- Housing of a 3 W LED lamp that lights a microscope's sample obliquely. The user tilts it by hand through 106 degrees, and it stays where it is left.
- Datum: the beam's axis, at the front edge; z backward, away from the sample, mm.
- Condenser lens: 29 across, rim 3 thick, flat back at z 3.
- LED module: aluminium disc, 26 across, its back at z 11; two M2.5 x 5 screws at x ±9.5, of which 3.4 enters the housing.
- Lead: 3 thick; passes behind the LED at y 10.5 through a grommet for a 4.5 mm hole, and leaves at the rear.
- Bracket: two cheeks 44.8 apart. M4 pivot screws at y 11, z 54. Between cheek and housing sits a wave washer, 11.5 across and 0.9 high when pressed with 150 N.
- Air up to 40 °C.
- Make 2,000 a year.

The LED's 3 W must leave through the housing, so it is aluminium. Die casting forms the round front, the square rear and the grooves together. Black paint finishes it.

The LED is screwed to a 3.5 mm floor that leads heat into the walls. The outside measures about 0.009 m², which gives 3 / (10 x 0.009) = 33 K above the air, an estimate to be tested. Twenty-four grooves, up to 1.7 mm deep, add some surface. In 40 °C air the housing would reach about 40 + 33 = 73 °C, and metal that a hand grips should stay below about 55 °C. Gripped by its metal, it could burn the user, who therefore tilts it by a bought plastic knob, 10 mm across and 12 mm long, with an M3 x 5 stud. Gripped plastic may reach about 70 °C. Over the stud lie 3.5 mm of plastic, which conducts about 0.25 W/m K, so the knob's skin would reach about 40 + 33 / (1 + 10 x 0.005 x ln(5 / 1.5) / 0.25) = 67 °C. The knob sits on the left of the round front, at y 0 and z 25. An 11 mm spot is milled flat there, 21 mm from the axis, and leaves 5.5 mm of wall for the M3 thread. There the knob clears the bracket's cheeks by 14 mm and stays below the microscope's arm, within reach, at every tilt.

In front of the floor, a 27 mm bore clears the LED's disc. It steps out to 29.1 mm, and the step seats the lens at z 3.

The rear is a box with walls of 5 to 6 mm, open at the back for the lead. At the pivots this leaves 4.6 mm of M4 thread against the washers' 150 N. Two 12 mm spots are milled flat there, 43 mm apart, so each washer has its 0.9 mm. The washers reach z 59.75 and the spots z 60, so the housing runs to z 60.5. If it ended at z 58, 1.75 mm of each washer would hang over the rear edge. Its corner swings 15.9 mm from the pivots, and the bracket's back is 16.5 mm away. The body is widest where the die parts, at z 31, and tapers both ways from there. At 44.4 mm it still passes between the cheeks.

The part in CadQuery (millimetres):

```python
"""Lamp body."""

import cadquery as cq

SIDES = (1, -1)  # right, left
DRAFT = 1

LED_HOLES = [(-9.5, 0), (9.5, 0)]
LAMP_W = 43
LAMP_Y = -11
LAMP_Z = -54
LAMP_BLOCK = 31
LAMP_FLOOR = 11
LEAD_Y = 10.5
KNOB_X = -21
KNOB_Z = 25


def block(width, length, r, z, height, taper):
    """A block with rounded upright corners, which shrinks by the taper on its way up."""
    section = cq.Sketch().rect(width, length).vertices().fillet(r)
    return cq.Workplane("XY", origin=(0, 0, z)).placeSketch(section).extrude(height, taper=taper)


def post(d, z, height, draft=DRAFT):
    """A boss that grows thicker from its free end at z."""
    return cq.Workplane("XY", origin=(0, 0, z)).circle(d / 2).extrude(height, taper=-draft)


def lamp_room(wall):
    room = block(LAMP_W - 2 * wall, 50 - 2 * wall, 4, LAMP_BLOCK + 3, 28, -DRAFT)
    return room.union(post(39 - 2 * wall, LAMP_FLOOR + wall - 1.5, 23, draft=5))


def lamp_casting():
    barrel = (
        cq.Workplane("XZ")
        .polyline([
            (0, 0),
            (34 / 2, 0),
            (38.5 / 2, 6),
            (42.6 / 2, 21),
            (43.4 / 2, 21),
            (43.8 / 2, LAMP_BLOCK),
            (0, LAMP_BLOCK),
        ])
        .close()
        .revolve(360, (0, 0, 0), (0, 1, 0))
    )
    # cooling slots
    slots = (
        cq.Workplane("XY")
        .polarArray(22, 0, 360, 24)
        .rect(6, 2.2)
        .extrude(19, taper=DRAFT)
    )
    return (
        block(LAMP_W + 1.4, 52, 5, LAMP_BLOCK, 29.5, DRAFT)
        .union(barrel)
        .cut(lamp_room(5))
        .cut(post(27, LAMP_FLOOR, 3 - LAMP_FLOOR, draft=2))
        .cut(post(29.1, 3, -3))
        .cut(slots)
    )


body = lamp_casting()

for s in SIDES:
    seat = cq.Plane(origin=(s * LAMP_W / 2, -LAMP_Y, -LAMP_Z), xDir=(0, 1, 0), normal=(s, 0, 0))
    body = body.cut(cq.Workplane(seat).circle(12 / 2).extrude(1))
    body = body.cut(cq.Workplane(seat).circle(4 / 2).extrude(-6))

floor = cq.Plane(origin=(0, 0, LAMP_FLOOR))
body = body.cut(cq.Workplane(floor).pushPoints(LED_HOLES).circle(2.5 / 2).extrude(5))
body = body.cut(cq.Workplane(floor).center(0, LEAD_Y).circle(4.5 / 2).extrude(5))

# seat and M3 hole of the plastic knob
knob = cq.Plane(origin=(KNOB_X, 0, KNOB_Z), xDir=(0, 1, 0), normal=(-1, 0, 0))
body = body.cut(cq.Workplane(knob).circle(11 / 2).extrude(1))
body = body.cut(cq.Workplane(knob).circle(3 / 2).extrude(-6))

result = body
```
